A gamma-ray and neutron detector looks out of a satellite's nose, and this part covers it while hiding as little as possible. The detector's can is 82.4 mm across with its foil, and its sensitive crystal 76 mm. The can's front stands 1 mm beyond the face of a collar of 100 mm outside diameter. That face has a recess 86 mm across and 2.5 deep, and six M2.5 screws pass it on a 93 mm circle. Nothing may touch the can. No more than 0.44 g/cm² may lie in front of the crystal. The part sees 30 g at launch, then vacuum and sunlight. Two are made a year.

The mass limit allows 0.44/2.7 = 0.16 cm of aluminium. I take a skin of 1.2 mm, or 0.32 g/cm², in 6061-T6. It keeps this thickness out to a radius of 38.5 mm, so the whole crystal looks through the same metal.

A flat disc laid on the collar would touch the can, so the middle is raised on a short conical step. The skin's inside lies 4.8 mm above the collar's face and clears the can by 3.8 mm. The step also stiffens the skin.

Round it runs a 3 mm flange, 100 mm across like the collar, with six 2.9 mm holes. A spigot of 85.9 mm, 2 mm long, centres the part in the recess, and its 82.8 mm bore passes the can.

It is turned with the hollow side first, while the thin skin still has solid stock behind it, and is finished in gold.

The model, in build123d:

```python
"""Window."""

import math
from dataclasses import dataclass
from build123d import *

FIT = 0.1
NOSE_BORE = 86
CRYSTAL_D = 82
SHIELD_T = 0.2
CRYSTAL_ROOM = CRYSTAL_D + 2 * SHIELD_T + 0.4
COLLAR_D = 100
COLLAR_SCREW_R = 46.5
SPIGOT_L = 2
WINDOW_RIM, WINDOW_RISE, WINDOW_D, WINDOW_SKIN = 3, 3, (86, 80), 1.2
CLEARANCE = {2: 2.4, 2.5: 2.9, 3: 3.4, 4: 4.5}
DOWN = (0, 0, -1)
LOW = (Align.CENTER, Align.CENTER, Align.MIN)


@dataclass(frozen=True)
class Holes:
    """Equal holes. places: (mouth, direction) of each; d and depth are the drill's, or the reamer's."""

    places: list
    d: float
    depth: float
    blind: bool = False
    tap: float = 0
    pitch: float = 0
    thread: float = 0
    sink: float = 0
    seat: tuple = ()
    ream: bool = False


def on_face(z, along, points):
    return [((x, y, z), along) for x, y in points]


def ring_of(radius, count, start=0):
    return [(radius * math.cos(a), radius * math.sin(a)) for a in (math.radians(start + 360 * k / count) for k in range(count))]


def clearance(places, m, depth, **more):
    return Holes(places, CLEARANCE[m], depth, **more)


def drill(*sets):
    """Cuts sets of holes into the part that is being built."""
    for holes in sets:
        r = holes.d / 2
        with Locations(*[Plane(origin=at, z_dir=way) for at, way in holes.places]):
            Cylinder(r, holes.depth, align=LOW, mode=Mode.SUBTRACT)
            if holes.blind:
                with Locations((0, 0, holes.depth)):
                    Cone(r, 0, r / math.tan(math.radians(59)), align=LOW, mode=Mode.SUBTRACT)
            if holes.tap:
                Cylinder(holes.tap / 2, holes.thread, align=LOW, mode=Mode.SUBTRACT)
            if holes.sink:
                Cone(holes.sink / 2, r, holes.sink / 2 - r, align=LOW, mode=Mode.SUBTRACT)
            if holes.seat:
                Cylinder(holes.seat[0] / 2, holes.seat[1], align=LOW, mode=Mode.SUBTRACT)


def turned(outline):
    """The half section of a turned piece, from its corners (radius, z)."""
    with BuildSketch(Plane.XZ) as section:
        Polygon(*outline, align=None)
    return section.sketch


COLLAR_SCREWS = ring_of(COLLAR_SCREW_R, 6, 30)
SPIGOT_R = (NOSE_BORE - FIT) / 2
WINDOW_TOP = WINDOW_RIM + WINDOW_RISE
WINDOW_OUTLINE = [
    (CRYSTAL_ROOM / 2, -SPIGOT_L), (SPIGOT_R - 0.4, -SPIGOT_L), (SPIGOT_R, 0.4 - SPIGOT_L), (SPIGOT_R, 0), (COLLAR_D / 2, 0),
    (COLLAR_D / 2, WINDOW_RIM - 0.5), (COLLAR_D / 2 - 0.5, WINDOW_RIM), (WINDOW_D[0] / 2, WINDOW_RIM), (WINDOW_D[1] / 2, WINDOW_TOP), (0, WINDOW_TOP),
    (0, WINDOW_TOP - WINDOW_SKIN), (WINDOW_D[1] / 2 - 1.5, WINDOW_TOP - WINDOW_SKIN), (CRYSTAL_ROOM / 2, WINDOW_RIM - 1),
]
WINDOW_HOLES = [clearance(on_face(WINDOW_RIM, DOWN, COLLAR_SCREWS), 2.5, WINDOW_RIM)]

with BuildPart() as window:
    revolve(turned(WINDOW_OUTLINE), Axis.Z)
    drill(*WINDOW_HOLES)

result = window.part
```
